Datum: tailpiece hole's axis and the wood's underside; x forward, z up, mm.

- Job: carry a violin fine tuner's lever and screw under the tailpiece, and clamp to it.
- Wood: 3 to 5 thick; hole 3.5 to 4.2, lower edge rounded 0.7.
- Clamp nut above the wood: M3.5 × 0.6, 2.6 long overall.
- Thumbscrew on the hole's axis: M2 × 0.4, bronze, thrust 32 N. Its 3.0 hub must stop at z = 7.4.
- Lever: 2.3 thick, pivot at x = 21.3, z = -2.6. Its long arm runs back to x = -2.9 and its upright arm rises at the pivot.
- Pivot pin, crosswise: 1.73 diameter, stepping to 1.38 at 1.2 beyond the centre plane; rolled over at 2.0.
- Pivot load: 90 N forward, 32 N down.
- Light; resists sweat.
- Shop: no thread mill or high-strength alloys; smallest end mill 1.5.
- 4,000 a year.

The nut and the screw share one axis, so a hollow post does both jobs: M3.5 outside, M2 inside. It is one piece with the frame, because the roof below it is only 1.4 mm thick, too little to hold a pressed-in post. A 0.6 mm radius strengthens the foot and fits the hole's rounded edge.

Titanium grade 2 is light and resists sweat. A boss is milled on the bar and turned into the post, since there is no thread mill; the outline and channel are milled, and the pin holes drilled.

A 2.4 mm channel gives the lever 0.1 mm of side play and leaves 0.8 mm walls. Its roof stops the long arm, and ends at x = 18.8 so that the upright arm can rise between two ears. The step's R0.8 corner suits the end mill.

The inner thread is 4.8 mm long and lies low, near the lever. Above it a 2.05 mm bore guides the screw. The ears are bored 1.75 and 1.40 mm, 0.02 mm over the pin.

The model, in CadQuery:

```python
"""Frame."""

from math import radians, sqrt, tan
import cadquery as cq

FRAME_W = 4.0
FRAME_REAR = -3.0
FRAME_NOSE, NOSE_RAKE = 23.7, 18
PIVOT_X, PIVOT_Z = 21.3, -2.6
BELLY, TAPER = 1.6, 3.2  # the underside: below the pivot, and degrees that it rises toward the rear
REAR_R = 2.6
STEP_X, STEP_Z = 18.8, -1.2
STEP_R = 0.8  # just over the smallest end mill's radius
CHIN_R, BROW_R = 2.4, 0.4
FRAME_EDGE = 0.1
CHANNEL_W = 2.4
ROOF_FRONT, ROOF_REAR = 0.5, 1.5  # roof over the channel, at the step and at the rear end
LIP_L, LIP_ANGLE = 1.0, 14  # the roof's end is bevelled from below to clear the lever's throat
POST_D = 3.5
POST_H = 7.4
FOOT_R = 0.6
POST_CHAMFER, POST_MOUTH_D = 0.3, 2.3
GUIDE_D, GUIDE_Z = 2.05, 3.4  # a plain bore steadies the thumbscrew above; its thread lies low, close to the lever
SCREW_D = 2.0
EAR_HOLE = 1.75
TAIL_HOLE = 1.4


def underside(x, belly=BELLY, taper=TAPER):
    """Height of a tapered underside over the pivot, at x ahead of the pivot."""
    return -belly - x * tan(radians(taper))


def roof(x):
    """Height of the channel's roof at x."""
    return -ROOF_REAR + (ROOF_REAR - ROOF_FRONT) * (x - FRAME_REAR) / (STEP_X - FRAME_REAR)


def roof_line(past):
    """The channel's roof from front to rear, running so far past both ends."""
    front, lip, rear = FRAME_NOSE + past, STEP_X - LIP_L, FRAME_REAR - past
    return (front, roof(lip) + (front - lip) * tan(radians(LIP_ANGLE))), (lip, roof(lip)), (rear, roof(rear))


heel = (FRAME_REAR, PIVOT_Z + underside(FRAME_REAR - PIVOT_X))
chin_x = FRAME_NOSE - (STEP_Z - PIVOT_Z + BELLY) * tan(radians(NOSE_RAKE))
chin = (chin_x, PIVOT_Z + underside(chin_x - PIVOT_X))
brow, step = (FRAME_NOSE, STEP_Z), (STEP_X, STEP_Z)

frame = (
    cq.Workplane("XZ")
    .polyline([(FRAME_REAR, 0), heel, chin, brow, step, (STEP_X, 0)])
    .close()
    .extrude(FRAME_W / 2, both=True)
)
for (x, z), radius in ((heel, REAR_R), (chin, CHIN_R), (brow, BROW_R), (step, STEP_R)):
    frame = frame.edges(cq.selectors.NearestToPointSelector((x, 0, z))).fillet(radius)
frame = frame.faces("|Y").edges().filter(lambda edge: edge.Center().z < -FRAME_EDGE).chamfer(FRAME_EDGE)

# post, whose foot runs out at the frame's sides
foot_mid = FOOT_R * (1 - sqrt(0.5))
post = (
    cq.Workplane("XZ")
    .moveTo(POST_D / 2 + FOOT_R, 0)
    .threePointArc((POST_D / 2 + foot_mid, foot_mid), (POST_D / 2, FOOT_R))
    .lineTo(POST_D / 2, POST_H - POST_CHAMFER)
    .lineTo(POST_D / 2 - POST_CHAMFER, POST_H)
    .lineTo(0, POST_H)
    .lineTo(0, 0)
    .close()
    .revolve(360, (0, 0, 0), (0, 1, 0))
    .intersect(cq.Workplane("XY").box(2 * POST_D, FRAME_W, 3 * POST_H))
)
frame = frame.union(post)

# channel for the lever
low = 2 * PIVOT_Z
channel = (
    cq.Workplane("XZ")
    .polyline([*roof_line(1), (FRAME_REAR - 1, low), (FRAME_NOSE + 1, low)])
    .close()
    .extrude(CHANNEL_W / 2, both=True)
)
frame = frame.cut(channel)

# the thumbscrew's guide above, its thread below
frame = (
    frame.faces(">Z")
    .workplane(origin=(0, 0, POST_H))
    .cskHole(GUIDE_D, POST_MOUTH_D, 90, depth=POST_H - GUIDE_Z)
    .faces(">Z")
    .workplane(origin=(0, 0, POST_H))
    .hole(SCREW_D)
)

# pin holes: the shank in the near ear, the tail in the far one
for d, reach in ((EAR_HOLE, FRAME_W), (TAIL_HOLE, -FRAME_W)):
    frame = frame.cut(cq.Workplane("XZ").center(PIVOT_X, PIVOT_Z).circle(d / 2).extrude(reach))

result = frame
```
